- Covers the end of a motor that sticks out of a welding robot's shoulder, and the leads to it.
- Datum: the shoulder axis, with x to the rear and z up; depths are measured outward from the arm's middle plane.
- The casting ends in a flat face at depth 125. Its outline is a 193 mm circle about the axis, joined by a cable duct that reaches x = 92 and z = -165.
- M5 threads in that face at (37, 80), (-88, 0) and (-26, -84).
- Motor: 130 mm square with notched corners, ending at depth 176. Its plugs reach 87 mm below the axis, and their leads rise out of the duct.
- Nothing may stand beyond depth 220.
- Spatter, dust and knocks; it comes off for service.
- 300 a year for four years.

Spatter calls for a flame-retardant plastic, and knocks for a tough one: PC-ABS V0. The outline is round with a lobe, which in sheet metal would mean rolled and welded walls. Over four years 1,200 covers share one simple mould, so it is injection moulded.

The wall is 3 mm throughout. The sides follow the casting's face and lean in 1.2° for release. From depth 165 a bevel draws them in by about 30 mm, to an end at 200. That leaves 21 mm behind the motor. A bare rim would let dust in, above all at the duct, whose far corner lies about 130 mm from the nearest screw. So the cover is bedded on a bead of neutral-cure silicone, which passes inside the screw holes. It is of the alkoxy kind, since oxime kinds can crack the plastic. The bead is renewed each time the cover comes off.

The three screws sit at the rim, where the cover is 3 mm thick, so short screws do. Each lies in an 11 mm wide channel that is open to the side and runs the cover's whole depth. A key reaches it straight from outside, and the mould needs no slides. Inside corners have 1.5 mm radii, because sharp ones would start cracks.

CAD program (CadQuery, mm):

```python
"""Shoulder cowl."""

import math
import cadquery as cq

Z = cq.Vector(0, 0, 1)
DRAFT = 1.2
CLEAR = {3: 3.4, 4: 4.5, 5: 5.5, 6: 6.6, 8: 9, 10: 11}
TUBE_NEAR = -125
TUBE = [(-99, 99, 99), (-99, -70, 99), (-16, -99.4, 30), (32, -168, 28), (95, -168, 40), (95, 99, 95)]  # shoulder tube with its cable duct
COWL_STEP, COWL_END, COWL_BEVEL, COWL_SEAT, COWL_SCREW_R, COWL_ANGLES = -165, -200, 30, -128, 88, (65, 180, 253)
MOULD_WALL = 3
MOULD_DRAFT = 1
NOTCH = 11
MOULD_FILLET = 1.5
SEAT_FILLET = 1.2


def side(y):
    """A workplane across the arm: x to the right, z up, its normal toward the motor side."""
    return cq.Workplane("XZ", origin=(0, y, 0))


def polar(radius, angle, centre=(0, 0)):
    return centre[0] + radius * math.cos(math.radians(angle)), centre[1] + radius * math.sin(math.radians(angle))


def turns_of(corners):
    """Each corner (u, v, radius) of an outline that runs anticlockwise, with its way in, way out and turn."""
    for k, (u, v, r) in enumerate(corners):
        here, before, after = cq.Vector(u, v), cq.Vector(*corners[k - 1][:2]), cq.Vector(*corners[(k + 1) % len(corners)][:2])
        way_in, way_out = (here - before).normalized(), (after - here).normalized()
        yield here, r, way_in, way_out, math.atan2(way_in.cross(way_out).z, way_in.dot(way_out))


def inset(corners, by):
    """The same outline, moved inward."""
    points = [(here + Z.cross(a + b) * (by / (1 + a.dot(b))), r and max(r - math.copysign(1, turn) * by, 2)) for here, r, a, b, turn in turns_of(corners)]
    return [(p.x, p.y, r) for p, r in points]


def outline(plane, corners):
    """A wire of straight lines and tangent arcs on a workplane."""
    bends = []
    for here, r, a, b, turn in turns_of(corners):
        reach = r * math.tan(abs(turn) / 2)
        bends.append((here - a * reach, here + (b - a).normalized() * (r / math.cos(turn / 2) - r), here + b * reach, r, a))
    last = bends[-1][2]
    path = plane.moveTo(last.x, last.y)
    for start, middle, end, r, way in bends:
        if (start - last).dot(way) > 0.15 or not r:
            path = path.lineTo(start.x, start.y)
        if r:
            path = path.threePointArc((middle.x, middle.y), (end.x, end.y))
        last = end
    return path.wire().val()


def creases(part):
    """The edges at which a part's faces meet at an angle."""
    shape = part.val()

    def is_crease(edge):
        middle = edge.positionAt(0.5)
        first, *others = [face.normalAt(middle) for face in edge.ancestors(shape, "Face").Faces()]
        return any(first.getAngle(other) > math.radians(10) for other in others)

    return part.edges().filter(is_crease)


COWL_SCREWS = [polar(COWL_SCREW_R, a) for a in COWL_ANGLES]


def channel(y, at, angle, width, height):
    """A round-ended channel in which a screw sits, open toward an angle; it widens along the plane's normal."""
    ends = [(z, width / 2 + z * math.tan(math.radians(MOULD_DRAFT))) for z in (0, height)]
    wires = [
        outline(side(y).transformed(rotate=(0, 0, angle), offset=(*at, z)), [(-r, r, r), (-r, -r, r), (60, -r, 0), (60, r, 0)])
        for z, r in ends
    ]
    return cq.Workplane(obj=cq.Solid.makeLoft(wires, True))


def wall_roots(part, y):
    """The edges at which walls rise from a plane across the arm."""
    shape = part.val()

    def is_root(edge):
        if any(abs(edge.positionAt(t).y - y) > 0.01 for t in (0, 1)):
            return False
        above = edge.positionAt(0.5) - cq.Vector(0, 1, 0)
        return shape.distance(cq.Vertex.makeVertex(*above.toTuple())) < 0.2

    return part.edges().filter(is_root)


COWL_RIM = inset(TUBE, -TUBE_NEAR * math.tan(math.radians(DRAFT)))  # bedded on alkoxy silicone, which is not drawn


def cowl_body(wall):
    """Side walls with draft, and a wide bevel."""
    lean = (TUBE_NEAR - COWL_STEP) * math.tan(math.radians(DRAFT))
    rims = [(TUBE_NEAR + wall / 3, wall), (COWL_STEP + wall / 3, wall + lean), (COWL_END + wall, COWL_BEVEL + wall / 2)]
    return cq.Workplane(obj=cq.Solid.makeLoft([outline(side(y), inset(COWL_RIM, by)) for y, by in rims], True))


def cowl_outside():
    cowl = cowl_body(0)
    for at, angle in zip(COWL_SCREWS, COWL_ANGLES):
        cowl = cowl.cut(channel(COWL_SEAT, at, angle, NOTCH, 80))
    return wall_roots(cowl, COWL_SEAT).fillet(SEAT_FILLET)


room = cowl_body(MOULD_WALL)
for at, angle in zip(COWL_SCREWS, COWL_ANGLES):
    room = room.cut(channel(TUBE_NEAR + 2, at, angle, NOTCH + 2 * MOULD_WALL, 80))
room = creases(room).filter(lambda edge: edge.positionAt(0.5).y < TUBE_NEAR).fillet(MOULD_FILLET)

screw_holes = side(COWL_SEAT).pushPoints(COWL_SCREWS).circle(CLEAR[5] / 2).extrude(-10)
cowl = cowl_outside().cut(room).cut(screw_holes)

result = cowl
```
